A large gear turns on a thin ball bearing round a fixed hollow column. This piece holds the bearing's inner ring at its height above the base plate.
- Column: 79.96 mm diameter where it passes through.
- Inner ring: 80 mm bore, 86.4 mm outside. Its underside must sit 9 mm above the plate.
- Seal, outer ring and gear turn directly outside the inner ring, with their undersides at the same 9 mm. Nothing fixed may touch them.
- Screwing the column down can press up to 20 kN through the inner ring into this piece.
- It is assembled loose over the column, in a greased, covered space.
- Yearly need: 300.

This is a spacer with one critical dimension, its 9 mm height. It is turned from 6061 tube and parted off, and the cut face is then finished so that both ends are parallel.

The bore is 80.2 mm, which slides over the column without locating on it. The column centres the bearing.

The top 2 mm is only 85 mm across, so it touches the inner ring and stays inside its 86.4 mm edge. Below that step the ring widens to a 92 mm foot, 2 mm under the turning parts.

The narrow top carries the most pressure. Inside its chamfer about 550 mm² is left, so 20 kN gives 37 MPa, far below the alloy's yield. Steel would add weight for no gain.

The model, in CadQuery:

```python
"""Column ring."""

import cadquery as cq

HOLLOW_BEARING = (80, 100, 10)
GEAR_LIFT = 9
COLUMN_D = 85

COLUMN_RING_SECTION = [
    (HOLLOW_BEARING[0] / 2 + 0.1, 0),
    (46, 0),
    (46, GEAR_LIFT - 2),
    (COLUMN_D / 2, GEAR_LIFT - 2),
    (COLUMN_D / 2, GEAR_LIFT),
    (HOLLOW_BEARING[0] / 2 + 0.1, GEAR_LIFT),
]

ring = (
    cq.Workplane("XZ")
    .polyline(COLUMN_RING_SECTION)
    .close()
    .revolve(360, (0, 0), (0, 1))
    .faces("<Z")
    .edges()
    .chamfer(0.5)
    .faces(">Z")
    .edges(cq.selectors.RadiusNthSelector(0))
    .chamfer(0.3)
)

result = ring
```
